Between a drive wheel's housing and the robot's outer shell an 18 mm gap stays open, and spray from the wheel would reach the side light through it. This part closes the gap. Taking heights from the axle, the floor plate's top lies at 23.5 mm and the light's lower edge at 80.5 mm; the wheel's hub reaches 7 mm into the gap, where it tapers from 52 mm in diameter to 48 mm at its end, and rises 9 mm with the suspension. The floor's opening runs from 89 mm ahead of the axle to 269 mm behind. The housing's 1.5 mm outer wall stands on the part along its inner edge. Two per robot, 1,000 a year.

The hub decides the height: where it enters the gap, its top rises to 26 + 9 = 35 mm above the axle. I put the roof's underside at 40 mm, which leaves 5 mm, and the light stays well above.

The part is a strip of 1.5 mm DC01, the gauge of the wall that is welded on to it, laser cut and folded down at both ends. The ends are 18 mm high and stand on the floor plate, their outer faces 4 mm beyond the opening, so the strip closes the well lengthwise too.

It is 16.5 mm wide. That leaves 1.5 mm to the shell, because the shell is lowered over the finished frame and must not scrape or rattle on it. Two plain bends and no holes make it the same for left and right.

The model, in OpenSCAD:

```openscad
// Housing ledge. z counts from the ground, with the axle at 82.5; y runs toward the robot's tail, with the axle at 20; x = 0 is the middle of the strip's width.

$fn = 96;
eps = 0.01;

WIDTH = 470;
HALF_W = WIDTH / 2;
SHELL_T = 2;
SHELL_IN = HALF_W - SHELL_T;
FLOOR_Z = 102;
FLOOR_T = 4;
FLOOR_TOP = FLOOR_Z + FLOOR_T;
TUBE = 30;
SILL_X = 105;
WELL_YS = [-69, 289];
HOUSING_T = 1.5;
HOUSING_X = [SILL_X + TUBE / 2, 215];
HOUSING_LAND = 4;
LEDGE_X = [HOUSING_X[1], SHELL_IN - 1.5];
LEDGE_Z = 124;

HOUSING_YS = [WELL_YS[0] - HOUSING_LAND, WELL_YS[1] + HOUSING_LAND];

// A rectangle between two corners, with its upper corners rounded.
module round_top(low, high, r) {
    hull() {
        translate(low) square([high[0] - low[0], high[1] - r - low[1]]);
        for (y = [low[0] + r, high[0] - r])
            translate([y, high[1] - r]) circle(r);
    }
}

// Section of a sheet of thickness t, bent down at both ends at one thickness of inside radius.
module folded(ys, low, high, t) {
    difference() {
        round_top([ys[0], low], [ys[1], high], 2 * t);
        round_top([ys[0] + t, low - eps], [ys[1] - t, high - t], t);
    }
}

rotate([90, 0, 90])
    linear_extrude(LEDGE_X[1] - LEDGE_X[0], center = true)
        folded(HOUSING_YS, FLOOR_TOP, LEDGE_Z, HOUSING_T);
```
